Please design the output shaft of a small air-driven swivel unit. z runs along it from the middle of the vane, negative toward the load.
- Load: hub with an 8 mm bore, up to 20 long, on a 2 x 2 x 14 parallel key centred at z = -28.
- Plain bushes, 8.03 bore, at z = -15.2 to -9.7 and 9.7 to 19.2. The rear one closes by about 0.01 when its neighbour is pressed on. O-rings 8 x 1.5 lie just inside both.
- A nylon vane is moulded round the shaft, with a hub 13.4 long and 15 across. Its blade points to -y, and the key and the stop lever's wedge lie on that side too.
- Stop lever: 6.3 mm square bore, z = 21.1 to 32.1.
- E-clips: size 7 outside the front bush, size 4 behind the lever.
The vane gives 2.7 N m. The lever takes blows of 650 N at 12.5 mm radius, at every end of stroke. The load adds 75 N across and 30 N along the shaft.

The blow sets the material: 650 N x 12.5 mm = 8.1 N m through a 6.26 mm square makes 8,100 / (0.208 x 6.26³) = 159 MPa of shear, with bending added, at every stroke. That asks for 42CrMo4 at 30 HRC. The square's flats run out in a 2.3 mm radius to spread the stress, and no groove lies between vane and lever. The load's share of the blow, 8.1 - 2.7 = 5.4 N m, also passes the keyway and the front clip's groove, whose 7 mm core bears 5,400 / (0.196 x 7³) = 80 MPa before any notch effect. Fatigue at that run-out, at this groove and at the keyway still needs a test.

The shaft is turned from bar, then milled, and its journals are ground and nickel-plated. The front journal is 7.98 mm before plating. The rear one is 7.97 mm, since its bush closes a little.

Under the vane stands a knurl, 9.4 mm across and 10.6 mm long, with one flat 4.2 mm from the axis. The knurl carries the torque into the nylon. Flat and keyway lie on the same side as the blade, clocked from the square, so that vane, lever and load agree in angle. Centres in both ends hold the shaft for turning and grinding. They are 60° centre holes with a 2.12 mm mouth and a 1 mm pilot, drilled 2 mm deep. In a plain 90° cone a 60° machine centre would stand on its tip; here it bears on the cone, and its tip, 1.84 mm down, hangs free in the pilot. At the rear the pilot runs under the lever clip's groove, whose 4 mm core leaves 1.5 mm of wall round it.

The model, in CadQuery:

```python
"""Shaft. z runs from the middle of the vane, negative toward the load; the blade points to -y. No groove lies between vane and lever, where the whole blow passes."""

import cadquery as cq

LEAD_IN = 0.3
WIDTH = 16
WALL = WIDTH / 2  # each end wall of the vane's chamber, from the middle of the vane
SHAFT_D = 8
JOURNAL_D = SHAFT_D - 0.02  # ground; with its nickel it is g7 for the load's hub and f7 for the front bush
REAR_JOURNAL_D = SHAFT_D - 0.03  # low in f7, as a neighbour's press fit closes the rear bush
SHAFT_TIP, SHAFT_END = -37.5, 33.9
SHAFT_CHAMFER = 0.5
CENTRE_HOLE, CENTRE_PILOT, CENTRE_DEPTH = 2.12, 1, 2  # 60° centre holes; the pilot clears a machine centre's tip, 1.84 down
KEY_W, KEY_LENGTH, KEYWAY_DEPTH, KEY_Z = 2, 14, 1.2, -28  # DIN 6885 A
KEYWAY_W = KEY_W - 0.02  # P9
KNURL_D, KNURL_HALF, KNURL_FLAT = 9.4, 5.3, 4.2  # the vane is moulded round this knurl and its flat; the knurl is drawn smooth
SQUARE = 6.3
SQUARE_PLAY = 0.04
SQUARE_ROOT = 2.3
GLAND_DEPTH = 1.7
FLANGE_T = 1
FRONT_BUSH = 5.5
FRONT_FACE = -(WALL + GLAND_DEPTH + FRONT_BUSH - FLANGE_T)
CLIP_GROOVE = 7
CLIP_T = 0.9
END_CLIP_GROOVE = 4
END_CLIP_T = 0.7
CLIP_PLAY, END_PLAY = 0.05, 0.1  # in a groove, and behind each clip
FRONT_CLIP = FRONT_FACE - FLANGE_T - END_PLAY - CLIP_T - CLIP_PLAY
LEVER_Z, LEVER_T = 21.1, 11
END_CLIP = LEVER_Z + LEVER_T + END_PLAY


def section(*points):
    """Half of a round piece, from (radius, z) corners."""
    return cq.Workplane("XZ").polyline(points).close()


SHAFT_GROOVES = [(CLIP_GROOVE, FRONT_CLIP, CLIP_T + CLIP_PLAY), (END_CLIP_GROOVE, END_CLIP, END_CLIP_T + CLIP_PLAY)]

r, rear, c, centre, knurl = JOURNAL_D / 2, REAR_JOURNAL_D / 2, SHAFT_CHAMFER, CENTRE_HOLE / 2, KNURL_D / 2
pilot = CENTRE_PILOT / 2
cone, point = (centre - pilot) * 3 ** 0.5, CENTRE_DEPTH + pilot / 3 ** 0.5  # how deep the 60° cone and the drill's 120° point end
shaft = section(
    (0, SHAFT_TIP + point), (pilot, SHAFT_TIP + CENTRE_DEPTH), (pilot, SHAFT_TIP + cone), (centre, SHAFT_TIP), (r - c, SHAFT_TIP), (r, SHAFT_TIP + c),
    (r, -KNURL_HALF), (knurl - LEAD_IN, -KNURL_HALF), (knurl, LEAD_IN - KNURL_HALF), (knurl, KNURL_HALF - LEAD_IN), (knurl - LEAD_IN, KNURL_HALF), (rear, KNURL_HALF),
    (rear, SHAFT_END - c), (rear - c, SHAFT_END), (centre, SHAFT_END),
    (pilot, SHAFT_END - cone), (pilot, SHAFT_END - CENTRE_DEPTH), (0, SHAFT_END - point),
).revolve(360, (0, 0), (0, 1))
for d, z, w in SHAFT_GROOVES:
    shaft = shaft.cut(section((d / 2, z), (knurl, z), (knurl, z + w), (d / 2, z + w)).revolve(360, (0, 0), (0, 1)))

# square for the lever, whose flats run out in a radius
flat = (
    cq.Workplane("XY")
    .box(SHAFT_D, 2 * SHAFT_D, 2 * LEVER_T, centered=(False, True, False))
    .edges("|Y")
    .fillet(SQUARE_ROOT)
    .translate(((SQUARE - SQUARE_PLAY) / 2, 0, LEVER_Z - SQUARE_ROOT))
)
for angle in (0, 90, 180, 270):
    shaft = shaft.cut(flat.rotate((0, 0, 0), (0, 0, 1), angle))

# keyway and the knurl's flat, both on the blade's side
shaft = shaft.cut(
    cq.Workplane("XZ", origin=(0, -SHAFT_D / 2, KEY_Z))
    .slot2D(KEY_LENGTH, KEYWAY_W, 90)
    .extrude(-KEYWAY_DEPTH)
)
shaft = shaft.cut(
    cq.Workplane("XY")
    .box(KNURL_D, 1, WIDTH, centered=(True, False, True))
    .translate((0, -KNURL_FLAT - 1, 0))
)

result = shaft
```
